Front half of a robot's cover, 300 a year; the rear half shares its outer form. At most EUR 15,000 for tooling.

Datum: floor under the table's axis; x sideways, y forward, z up, in mm.
- Base plate: top at z 34.5, 760 wide; front edge on a radius of 560 about (x 0, y -86), cut back 16 for the bumper.
- Table: 680 diameter, turns and rises through the cover's top. Keep below z 330.
- Rear half: meets at y 0.
- M5 screws, both sides: (y 110, z 64), (270, 64), (40, 250). The supports behind lean in 1.5°.
- Bumper: top at z 53.
- Lamps, both sides: x 143 to 358, z 54 to 80, inner edge slanting to x 155.
- Switch panels, both sides, bonded on, rolled to radius 560: corners (x 152, z 108), (339, 108), (339, 185), (195, 185).
- Scanner: axis at y 410, plane at z 164, fan of 140°.

It gets kicked.

A part 760 mm wide rules out an injection mould at this tooling limit. Vacuum-formed ABS needs one cheap tool, which serves both halves, and the router then trims each half to suit. ABS takes knocks and paint well. The wall is 2.6 mm.

Forming asks for draft and round edges. The walls lean 1.5°, which also suits the supports. Raised cheeks of 560 mm radius give the rolled panels a matching seat, and each panel window is 8 mm smaller all round for the bond.

The table's opening is 688 mm across, so 4 mm stays clear all round. The flat deck is only 335 mm wide to each side, less than the opening's 344 mm radius. A raised collar, 724 mm across, therefore bulges out at the sides and carries the rim round.

At the end the skirt stops at z 55, 2 mm above the bumper, with notches for the lamps. A slot of 250 × 28 mm passes the scanner's fan. The side holes are 6 mm for the M5 screws.

CAD program (build123d, mm):

```python
"""Front shell, drawn in the rear half's place, toward -y: turn it half round the z axis to bring it to the front."""

import math
from functools import cache
from build123d import *

sin, cos, tan = (lambda a, f=f: f(math.radians(a)) for f in (math.sin, math.cos, math.tan))
METRIC = {3: (0.5, 3.4, 5.5, 2.5, 5.5), 4: (0.7, 4.5, 7, 3, 7), 5: (0.8, 5.5, 8.5, 4, 8), 6: (1, 6.6, 10, 5, 10), 8: (1.25, 9, 13, 6, 13), 10: (1.5, 11, 16, 8, 16)}
PITCH, CLEAR = ({d: row[k] for d, row in METRIC.items()} for k in (0, 1))
PLATE = 9.53
WIDTH, HEIGHT = 760, 330
GROUND, BASE_T = 25, PLATE
BASE_TOP = GROUND + BASE_T
SHELL_T, DRAFT, SHELL_GAP = 2.6, 1.5, 1  # wall and split between the halves
CHEEK_APEX, CHEEK_R, WALL_APEX, WALL_R = 474, 560, 458, 650
END_Y = CHEEK_R - CHEEK_APEX
DECK_Z, DECK_APEX, DECK_R, DECK_HALF = 326.5, 418, 570, 335
CORNER_R, DECK_EDGE_R, SHOULDER_R, CREASE_R = 22, 14, 10, 20
COLLAR_R, COLLAR_Z, COLLAR_DRAFT, COLLAR_EDGE_R = 362, 328, 10, 8
FLANK_FOOT, FLANK_CREST, FLANK_TOE = (128, 56), (191, 195), 90  # the cheek's inner flank: (x, z), and x where it meets the wall
CHEEK_TOP, BROW, BLEND_R, BLEND_X = 147, 21, 12, 300
SKIRT_Z, TRIM_R = 55, 3.5  # the router leaves round corners in the lamp notches
PANEL_ANGLE = 27
PANEL_LAND = 8
PANEL_CORNER = 6
PANEL = [(152, 108), (339, 108), (339, 185), (195, 185)]
LENS = [(143, 54), (358, 54), (358, 80), (155, 80)]
LENS_GAP = 0.8
SOCKET_W = 136
SOCKET_TOP = 154
SOCKET_CORNER = 10
SCAN_SLOT, SCAN_Z = (250, 28), 164
RAIL_R = 544
BUMPER_DEPTH = 32
FRONT_BUMPER_DEPTH = 60
LENGTH = 2 * (RAIL_R - END_Y) + BUMPER_DEPTH + FRONT_BUMPER_DEPTH
BRACKET_Y = (-270, -110, 110, 270)
BRACKET_Z = 64
SEAM_Y = 40
SEAM_Z = 250
SHELL_HOLES = [(BRACKET_Y[0], BRACKET_Z), (BRACKET_Y[1], BRACKET_Z), (-SEAM_Y, SEAM_Z)]
TABLE_D = 680
TABLE_GAP = 4
DOWN = (Align.CENTER, Align.CENTER, Align.MAX)


def outline(points, plane=Plane.XY, corner=fillet):
    """A polygon of (x, y) or (x, y, size of its corner)."""
    flat = [p[:2] for p in points]
    turn = sum(a[0] * b[1] - a[1] * b[0] for a, b in zip(flat, flat[1:] + flat[:1]))
    with BuildSketch(plane) as s:
        Polygon(*(flat if turn > 0 else flat[::-1]), align=None)
        for x, y, size in (p for p in points if len(p) == 3):
            corner(s.vertices().sort_by_distance((x, y, 0))[0], size)
    return s.sketch


def holes(points, d, plane=Plane.XY, depth=None):
    """Holes square to the plane: right through, or so deep under it."""
    with Locations([plane * Pos(*p) for p in points]):
        Cylinder(d / 2, depth or 2 * LENGTH, align=DOWN if depth else Align.CENTER, mode=Mode.SUBTRACT)


def end_axis(apex, radius):
    """The leaning axis of a round end wall whose foot reaches y = -apex."""
    return Plane((0, radius - apex, BASE_TOP), x_dir=(1, 0, 0), z_dir=(0, sin(DRAFT), cos(DRAFT)))


def on_end(x, z, apex=CHEEK_APEX, radius=CHEEK_R):
    """The point of the rear cheek (or wall) at that width and height."""
    return Vector(x, radius - apex - math.sqrt(radius**2 - x**2) / cos(DRAFT) + (z - BASE_TOP) * tan(DRAFT), z)


@cache
def cheek(t):
    """The raised facet that carries the right rear panel and lamp, t under the skin."""
    foot, crest, toe = on_end(*FLANK_FOOT), on_end(*FLANK_CREST), on_end(FLANK_TOE, FLANK_FOOT[1], WALL_APEX, WALL_R)
    flank = Plane(foot, z_dir=(crest - foot).cross(toe - foot))
    axis, r, top = end_axis(CHEEK_APEX, CHEEK_R), CHEEK_R - t, CHEEK_TOP - t * tan(BROW / 2)
    with BuildPart() as p:
        with BuildSketch(Plane(axis.origin, x_dir=-axis.y_dir, z_dir=(-1, 0, 0))) as s:
            Polygon((r - 40, -50), (r, -50), (r, top), (r - 24, top + 24 / tan(BROW)), (r - 40, top + 24 / tan(BROW)), align=None)
            fillet(s.vertices().sort_by_distance((r, top, 0))[0], CREASE_R - t)
        revolve(axis=Axis(axis.origin, axis.z_dir), revolution_arc=37)
        split(bisect_by=flank.offset(-t), keep=Keep.BOTTOM)
        facet = min(p.faces(), key=lambda f: (f.normal_at() - flank.z_dir).length)
        fillet([e for e in facet.edges() if e.geom_type != GeomType.LINE and math.hypot(*tuple(axis.to_local_coords(e @ 0.5))[:2]) > r - 30], CREASE_R - 4 - t)
    return p.part


@cache
def skin(t=0.0):
    """The rear half of the body as one solid, t under its outer face; it runs on past the rim and the split."""
    low, deep = BASE_TOP - 12, 80
    with BuildPart() as cap:
        with BuildSketch(Plane.YZ):
            edge = -DECK_APEX + t * tan(22.5)
            Polygon((DECK_R - DECK_APEX, low), (DECK_R - DECK_APEX, DECK_Z - t), (edge, DECK_Z - t), (edge - deep, DECK_Z - t - deep), (edge - deep, low), align=None)
        revolve(axis=Axis((0, DECK_R - DECK_APEX, 0), (0, 0, 1)))
    with BuildPart() as p:
        with BuildSketch(Plane.XZ.offset(-20)):
            side, edge = lambda z: WIDTH / 2 - t / cos(DRAFT) - (z - BASE_TOP) * tan(DRAFT), DECK_HALF - t * tan(22.5)
            knee = DECK_Z - t - (side(DECK_Z - t) - edge) / (1 - tan(DRAFT))
            right = [(side(low), low), (side(knee), knee), (edge, DECK_Z - t)]
            Polygon(*right, *[(-x, z) for x, z in right[::-1]], align=None)
        extrude(amount=LENGTH)
        add(cap.part.rotate(Axis((0, DECK_R - DECK_APEX, 0), (0, 0, 1)), 180), mode=Mode.INTERSECT)
        for apex, radius in ((CHEEK_APEX, CHEEK_R), (WALL_APEX, WALL_R)):
            with Locations(end_axis(apex, radius)):
                Cylinder(radius - t, 4 * HEIGHT, mode=Mode.INTERSECT)
        fillet([e for e in p.edges() if abs((e % 0.5).Z) > 0.9 and abs(e.center().X) > DECK_HALF and e.center().Y < 0], CORNER_R - t)
        fillet([e for e in p.edges() if 0.3 < abs((e % 0.5).Z) < 0.8 and e.length > 30 and e.center().Y < 0], CORNER_R + 10 - t)
        fillet([e for e in p.edges() if e.center().Z > DECK_Z - t - 0.01 and e.center().Y < 0], DECK_EDGE_R - t)
        upright = [f for f in p.faces() if abs(f.normal_at().Z) < 0.1 and f.center().Y < 0]
        fillet([e for f in upright for e in f.edges() if e.center().Z > DECK_Z - deep], SHOULDER_R - t)
        add([cheek(t), cheek(t).mirror(Plane.YZ)])
        with BuildSketch(Plane.YZ) as s:
            rim = COLLAR_R - t * tan(45 - COLLAR_DRAFT / 2)
            Polygon((0, COLLAR_Z - 44), (rim + (44 - t) * tan(COLLAR_DRAFT), COLLAR_Z - 44), (rim, COLLAR_Z - t), (0, COLLAR_Z - t), align=None)
            fillet(s.vertices().sort_by_distance((rim, COLLAR_Z, 0))[0], COLLAR_EDGE_R - t)
        revolve(axis=Axis.Z)
        with Locations((0, 10, low + 2)):
            Box(2 * WIDTH, LENGTH, 2 * HEIGHT, align=(Align.CENTER, Align.MAX, Align.MIN), mode=Mode.INTERSECT)
        collar = [f for f in p.faces() if f.geom_type != GeomType.PLANE and all(abs(math.hypot(v.X, v.Y) - COLLAR_R + 3) < 13 for v in f.vertices())]
        rims = [e for f in collar for e in f.edges() if (e @ 0.5).Y < 0 and (e @ 0.5).Z < DECK_Z - t + 0.1]
        fillet([e for e in rims if rims.count(e) == 1], COLLAR_EDGE_R + t)
        # The cheeks blend into the wall, as far out as they stand clear of it
        zone = Solid.make_box(2 * BLEND_X, 160, 240, Plane((-BLEND_X, -CHEEK_APEX - 16, 10)))
        middle = (p.part & zone).solid()
        add(zone, mode=Mode.SUBTRACT)
        wall = middle.faces().filter_by(GeomType.CYLINDER).sort_by(SortBy.AREA)[-1]
        add(middle.fillet(BLEND_R + t, [e for e in wall.edges() if BASE_TOP < (e @ 0.5).Z < 240 and abs((e @ 0.5).X) < BLEND_X - 1]))
    return p.part


def inset(points, by):
    """The corners of a counter-clockwise polygon, moved in by so much."""
    line = [Vector(p) for p in points]
    inward = [Vector(0, 0, 1).cross(b - a).normalized() for a, b in zip(line, line[1:] + line[:1])]
    return [tuple(p + (m + n) * (by / (1 + m.dot(n))))[:2] for p, m, n in zip(line, inward[-1:] + inward, inward)]


def end_openings(rear):
    """What is routed out of a shell's end, seen along y: bumper and lamp notch, panel windows, socket or scanner slot."""
    (x0, z0), (x1, _), (_, z1), (x2, _) = inset(LENS, -LENS_GAP)
    slant = SHELL_T * tan(PANEL_ANGLE)
    right = [(x1, GROUND), (x1, z1, TRIM_R), (x2 - slant, z1, TRIM_R), (x0 - slant + (x2 - x0) * (SKIRT_Z - z0) / (z1 - z0), SKIRT_Z)]
    right += [(SOCKET_W / 2, SKIRT_Z), (SOCKET_W / 2, SOCKET_TOP, SOCKET_CORNER)] if rear else []
    window = [(*p, PANEL_CORNER) for p in inset(PANEL, PANEL_LAND)]
    flip = lambda points: [(-x, *rest) for x, *rest in points[::-1]]
    with BuildSketch() as s:
        add([outline(right + flip(right)), outline(window), outline(flip(window))])
        if not rear:
            with Locations((0, SCAN_Z)):
                RectangleRounded(*SCAN_SLOT, SOCKET_CORNER)
    return s.sketch


def wall_x(z, t=0):
    """Half the body's width at that height, t under the skin."""
    return WIDTH / 2 - t / cos(DRAFT) - (z - BASE_TOP) * tan(DRAFT)


def side_wall(side, y, z):
    """On the side wall's outer face, z pointing out."""
    return Plane((side * wall_x(z), y, z), x_dir=(0, side, 0), z_dir=(side * cos(DRAFT), 0, sin(DRAFT)))


@cache
def formed_shell():
    with BuildPart() as p:
        add(skin())
        add(skin(SHELL_T), mode=Mode.SUBTRACT)
        with Locations((0, -SHELL_GAP / 2, BASE_TOP + SHELL_GAP / 2)):
            Box(2 * WIDTH, LENGTH, 2 * HEIGHT, align=(Align.CENTER, Align.MAX, Align.MIN), mode=Mode.INTERSECT)
        holes([(0, 0)], TABLE_D + 2 * TABLE_GAP)
        for side in (1, -1):
            for y, z in SHELL_HOLES:
                holes([(0, 0)], CLEAR[5] + 0.5, side_wall(side, y, z).offset(1), SHELL_T + 2)
    return p.part


rear = False

with BuildPart() as p:
    add(formed_shell())
    extrude(Plane.XZ * end_openings(rear), LENGTH, dir=(0, -1, 0), mode=Mode.SUBTRACT)

result = p.part
```
